An upright actuator raises a cleaning head under a floor robot. At work the head must float on the floor, and the actuator rides up with it. This part hangs the actuator from the deck. Datum: the actuator's upper pin at its lowest position.

- Deck: 3 mm aluminium, underside 35 mm above the pin; two 4.5 mm holes, 14 mm apart in a line square to the pin, for M4 x 10 screws driven from above. Nobody can reach a loose nut below.
- Pin: 8 mm, level, with clips 37 mm apart.
- Actuator head: 29.4 mm wide, 9 mm radius round the pin. Its gearbox begins 26 mm below the pin.
- Float: the pin rises freely by 15 mm.
- Load: 250 N downward while lifting, 300 N at peak.
- Quantity: 600 a year.

The pin has to hang at one height and yet rise 15 mm, so I put it in upright slots, 8.3 mm wide and 23.1 long. Lifting pulls it to their foot; when the floor carries the head, it slides up.

A U folded from 3 mm mild steel provides both slots: 30 mm inside for the actuator's head, 36 outside, within the clips. The cheeks end 9 mm below the pin. With the float fully used, the gearbox still keeps 2 mm below them. At the top, the actuator's head stays 4 mm under the screw tips.

Under each slot 5 mm of steel remain. The web is the weakest place: at 300 N each cheek pulls with 150 N at a 16.5 mm lever, which bends the steel between the holes to about 96 MPa, well below its 235. It has two 5.4 mm holes for self-clinching M4 nuts, so the screws go in from above with no hand below. Laser, brake, zinc; the lower corners are rounded.

The model, in CadQuery:

```python
"""Lift clevis."""

import cadquery as cq

CLINCH_HOLE = {3: 4.2, 4: 5.4, 5: 6.4}  # for self-clinching nuts and standoffs
PLATE = 3
DECK_Z = 339
LIFT_PIN_Z, CLEVIS_IN, CLEVIS_HOLES, FLOAT = 304, 30, [(0, -7), (0, 7)], 15


def channel(inside, height, t, width, top):
    """A U with its web on top and its legs down; each bend has an inside radius of t."""
    base = cq.Workplane("XY", origin=(0, 0, top - height))
    outer = (
        base.box(inside + 2 * t, width, height, centered=(True, True, False))
        .edges("|Y and >Z")
        .fillet(2 * t)
    )
    inner = (
        base.box(inside, width, height - t, centered=(True, True, False))
        .edges("|Y and >Z")
        .fillet(t)
    )
    return outer.cut(inner)


drop = DECK_Z - LIFT_PIN_Z
clevis = channel(CLEVIS_IN, drop + 9, PLATE, 28, drop).edges("|X and <Z").fillet(6)

# the pin rides up when the head rests on the floor
pin_slot = (
    cq.Workplane("YZ")
    .center(0, FLOAT / 2)
    .slot2D(8.1 + FLOAT, 8.3, 90)
    .extrude(CLEVIS_IN, both=True)
)
clevis = clevis.cut(pin_slot)

clevis = (
    clevis.faces(">Z")
    .workplane(origin=(0, 0, drop))
    .pushPoints(CLEVIS_HOLES)
    .hole(CLINCH_HOLE[4], PLATE)
)

result = clevis
```
